A domed finger guard covers the outlet of a fan, and four of these supports carry its rings midway between the four legs that are screwed down. Heights are from the fan's outlet face, radii from its axis. A flat disc of 53 mm radius has its underside at 19 mm. Six rings of 2 mm wire, at radii from 61 to 111 mm in 10 mm steps, are centred 20 mm high. Three more follow a 45° slope: radius 118 at 17.3 mm, 123.5 at 11.8 mm and 129 at 6.3 mm. Every ring and the disc are to be welded to the support from the outside. The support must not touch the fan's mouth, which has a radius of 135 mm. It sees only handling loads; 80,000 a year.

Welding to wire rings is easiest with wire, so this is a hairpin of 4 mm S235, bent and later plated with the whole guard. Its two strands run side by side, 8 mm between centres, and give each ring two welds instead of one. The plain round turn at the outer end leaves no cut end there.

The flat part lies with its top at 19 mm, where the disc and the six inner rings rest. It starts at 43 mm radius, so 10 mm of each strand lies under the disc for welding. At 114 mm radius the wire bends down by 45° with a 6 mm radius, and follows the three outer rings.

The turn ends at about 132 mm radius, just inside the fan's mouth and clear of it. With the four legs, the spokes support every ring each 45°, so the largest ring spans about 100 mm.

The model, in FreeCAD:

```python
"""Guard spoke."""

from math import cos, radians, sin, tan

import FreeCAD as App
import Part
from FreeCAD import Vector

GUARD_H, RING_WIRE, SPOKE_WIRE, KNEE_R, KNEE_BEND, SLOPE = 21, 2, 4, 114, 6, 45
SKIRT_RINGS = (118, 123.5, 129)
SPOKE_FROM = 43
SPOKE_TURN = 4
SPOKE_Z = GUARD_H - RING_WIRE - SPOKE_WIRE / 2


def slope_z(r, off=0):
    """Height at r of the spokes' slope, or of a line that lies off outside it."""
    return SPOKE_Z - (r - KNEE_R) * tan(radians(SLOPE)) + off / cos(radians(SLOPE))


SPOKE_TO = SKIRT_RINGS[-1] - 1.5
way = [(SPOKE_FROM, SPOKE_Z), (KNEE_R, SPOKE_Z), (SPOKE_TO, slope_z(SPOKE_TO))]
turn = SPOKE_TURN

start, before, end = (Vector(r, 0, z) for r, z in way)
down = (end - before).normalize()

# The knee's bend: where it starts, its middle and where it ends
half = radians(SLOPE / 2)
setback = KNEE_BEND * tan(half)
bend_from = before - Vector(setback, 0, 0)
bend_mid = bend_from + Vector(KNEE_BEND * sin(half), 0, KNEE_BEND * (cos(half) - 1))
bend_to = before + down * setback

side = Vector(0, turn, 0)
path = Part.Wire([
    Part.LineSegment(start - side, bend_from - side).toShape(),
    Part.Arc(bend_from - side, bend_mid - side, bend_to - side).toShape(),
    Part.LineSegment(bend_to - side, end - side).toShape(),
    Part.Arc(end - side, end + down * turn, end + side).toShape(),
    Part.LineSegment(end + side, bend_to + side).toShape(),
    Part.Arc(bend_to + side, bend_mid + side, bend_from + side).toShape(),
    Part.LineSegment(bend_from + side, start + side).toShape(),
])
profile = Part.Wire([Part.Circle(start - side, Vector(1, 0, 0), SPOKE_WIRE / 2).toShape()])
wire = path.makePipeShell([profile], True, False)

result = wire
Part.show(result)
```
